We need a cover for the open metal joints at the eight corners of a floor cabinet, so 24,000 a year. It carries no load but gets knocked by shoes and bags, and a service engineer must be able to take it off with a flat blade.

Datum: the cabinet's vertical outer edge, z = 0 on the joint's base. The joint's walls end at z = 20. From there the cover continues the frame's outside: upright to z = 24, then sloping towards (15, 41) and from there to (33, 51), with an 8 mm corner radius. An 80 mm radius rounds the bend between the two slopes, so the surface passes about 1.2 mm inside (15, 41). Along each face a rim of the joint starts at 74 mm. The roof sheet's corner begins 55 mm from both faces.

For holding, the joint's base has two windows, each 10.5 mm wide, centred 20 mm from one outer face and reaching from 69.9 to 73.5 mm along the other. The outer edge of each window can be gripped from below at z = 3.2.

This is a cosmetic shell that must snap on, stay on and come off again. ABS suits it: tough, black right through and easily moulded at 24,000 a year.

The shell is 2 mm thick and L-shaped. It ends at 73.3 mm, just short of the joint's rim, and is notched at 54 mm to clear the roof.

Two hooks reach down from the rim into the windows. Each is about 2 mm thick with a 1.1 mm barb. To pass the window's edge it bends 0.9 mm over 17.7 mm, a strain of 1.5 x 1.9 x 0.9 / 17.7² = 0.8%, which ABS stands repeatedly. The barb's back slopes at 45 degrees and bears on the edge at z = 3.2. That slope pulls the cap down tight, and lets go when the cap is prised. A nick 7 mm wide and 0.8 high in the rim of each outer face takes the blade.

CAD program (FreeCAD, mm):

```python
"""Corner cap."""

import FreeCAD as App
import Part
from FreeCAD import Vector
from math import radians, tan

BAND = 51
CORNER, FLAT = 78, 52
CREASE = (0, 24)
CROWN = (15, 41)
SHOULDER = (33, BAND)
CORNER_R = 8
DRAFT = 0.4
CAP_Z = 20
CAP_END = 73.3
CAP_NOTCH = FLAT + 2
CAP_WALL = 2
HOOK_AT, HOOK_W, HOOK_Z, BARB, BARB_SLOPE = 20, 10, 2.3, 1.1, 45  # the cap's snap hooks: their slopes draw it tight, and let go when it is prised
PRY_AT = 62
PRY_NICK = (7, 8, 0.8)
MIRROR = Vector(1, -1, 0)  # a corner is symmetric about its diagonal, so that it fits every place
UP = Vector(0, 0, 1)


def mirrored(shape):
    return shape.mirror(Vector(0, 0, 0), MIRROR)


def prism(points, start, end):
    """An outline of (x, z) points, extruded along y from start to end."""
    corners = [Vector(x, start, z) for x, z in points]
    return Part.Face(Part.makePolygon(corners + corners[:1])).extrude(Vector(0, end - start, 0))


def rounded_square(size, radius):
    side = Part.makeLine(Vector(radius, 0, 0), Vector(size - radius, 0, 0))
    arc = Part.makeCircle(radius, Vector(size - radius, radius, 0), UP, 270, 360)
    centre = Vector(size / 2, size / 2, 0)
    return Part.Wire([edge.rotated(centre, UP, turn) for turn in (0, 90, 180, 270) for edge in (side, arc)])


def shoulder(inset=0):
    """The frame's outside round a corner, or the room inside a wall of thickness inset."""
    foot, crease = (inset, 0), (inset + DRAFT, CREASE[1] - 0.4 * inset)
    crown, top = (CROWN[0] + 1.2 + 0.6 * inset, CROWN[1] - 1.1 - 0.8 * inset), (SHOULDER[0] + DRAFT + 0.3 * inset, BAND - inset)
    outline = rounded_square(2 * CORNER, CORNER_R - inset)
    lower, upper = (
        Part.makeLoft([outline.translated(Vector(y, y, z)) for y, z in levels], True)
        for levels in ((foot, crease), (crease, crown, top))
    )
    return lower.fuse(upper)


def cup(inset):
    end, notch = CAP_END - inset, CAP_NOTCH - inset
    top = CAP_Z + BAND
    lean = BAND * tan(radians(0.6))
    block = prism([(-1, CAP_Z), (end, CAP_Z), (end - lean, top), (-1, top)], -1, CORNER)

    # the notch widens upwards, round a conical corner
    gap = prism([(notch, CAP_Z), (CORNER, CAP_Z), (CORNER, top), (notch - lean, top)], notch, CORNER)
    pivot = Vector(notch, notch, CAP_Z)
    corner = Part.makeCone(0, lean, BAND, pivot, UP, 90).rotated(pivot, UP, 180)
    gap = gap.multiFuse([mirrored(gap), corner])

    return shoulder(inset).common(block).common(mirrored(block)).cut(gap)


sections = []
for z, thick, wide in ((CAP_Z, CAP_WALL, HOOK_W + 0.6), (0.4, CAP_WALL - 0.2, HOOK_W)):
    x = CAP_END - CAP_WALL + (CAP_Z - z) * 0.02
    y = HOOK_AT - wide / 2
    sections.append(
        Part.makePolygon(
            [
                Vector(x, y, z),
                Vector(x + thick, y, z),
                Vector(x + thick, y + wide, z),
                Vector(x, y + wide, z),
                Vector(x, y, z),
            ]
        )
    )
root = HOOK_Z + (BARB + 1) / tan(radians(BARB_SLOPE))
barb = prism(
    [(CAP_END + x, z) for x, z in ((-1, 0.4), (0.2, 0.4), (BARB, HOOK_Z - 0.3), (BARB, HOOK_Z), (-1, root))],
    HOOK_AT - (HOOK_W / 2 - 1),
    HOOK_AT + (HOOK_W / 2 - 1),
)
hook = Part.makeLoft(sections, True).fuse(barb)
hooks = hook.fuse(mirrored(hook))

# nicks for a blade
nick = Part.makeBox(*PRY_NICK, Vector(PRY_AT - PRY_NICK[0] / 2, -PRY_NICK[1] / 2, CAP_Z))
nicks = nick.fuse(mirrored(nick))

result = cup(0).cut(cup(CAP_WALL)).fuse(hooks).cut(nicks).removeSplitter()
Part.show(result)
```
